Closing the top of a lounger's reclining back, this member joins two stiles that are 22 mm thick, 40 mm deep and 541 mm apart between their inner faces. Its centreline at the stiles is 33.5 mm below their top ends, and the neighbouring slat's centreline is 68.5 mm further down. A user's head may press on its middle with 170 N, hands grip it to raise the back, and a 14 mm batten is screwed to it from behind at mid-length; it lives outdoors, and 5,000 are made a year.

The rail is acacia, 14 mm thick and 563 mm long, with 11 mm glued into each stile. It is 42 mm wide at the ends, and its upper edge rises in an arc to 57 mm in the middle. There, 170 × 541 / 4 / 1,862 mm³ is about 12 MPa.

The curve begins about 1 mm clear of the stiles. The ends therefore stay parallel where they enter their pockets, and plain rounded pockets fit them. The rise is only 15 mm over half the length, so the grain runs almost along the edge and no weak short grain appears.

A shaped edge rules out moulded strip. The rail is routed from a wider blank, from both faces, so that the edges hands hold have 3 mm radii front and back. A 2.5 mm pilot 10 mm deep takes the batten's screw without reaching the front.

The part in CadQuery (millimetres):

```python
"""Top rail."""

import cadquery as cq

WIDTH = 640
EASE = 3  # radius of the eased edges
CORNER = 4
RAIL_T = 25
INSIDE = WIDTH / 2 - RAIL_T
HOUSING = 11
BACK_SLAT_T = 14
TOP_RAIL_BOW = 15
STILE_T = 22
PENNY_T = 1.5
FLOAT = 1  # gap between each stile and the washer at its pivot
STILE_OUT = INSIDE - PENNY_T - FLOAT
STILE_IN = STILE_OUT - STILE_T
BACK_SLAT_W = 42
BACK_SLAT_L = 2 * (STILE_IN + HOUSING)
PILOT = 2.5
SLAT_PILOT = 10

thickness = BACK_SLAT_T
pilot = SLAT_PILOT

# A slat along x whose +y edge is an arc between two parallel ends.
x, y = BACK_SLAT_L / 2, BACK_SLAT_W / 2
spring = x - HOUSING - 2
slat = (
    cq.Workplane("XY")
    .moveTo(-spring, y)
    .lineTo(-x, y)
    .lineTo(-x, -y)
    .lineTo(x, -y)
    .lineTo(x, y)
    .lineTo(spring, y)
    .threePointArc((0, y + TOP_RAIL_BOW), (-spring, y))
    .close()
    .extrude(thickness / 2, both=True)
)
slat = slat.edges("|Z").filter(lambda e: abs(e.Center().x) < spring + 1).fillet(20)
slat = slat.edges("|Z and (<X or >X)").fillet(CORNER)

# The edges of both faces are eased.
slat = slat.faces("<Z or >Z").edges().fillet(EASE)

pilot_hole = (
    cq.Workplane("XY", origin=(0, 0, -thickness / 2))
    .circle(PILOT / 2)
    .extrude(pilot)
)

result = slat.cut(pilot_hole)
```
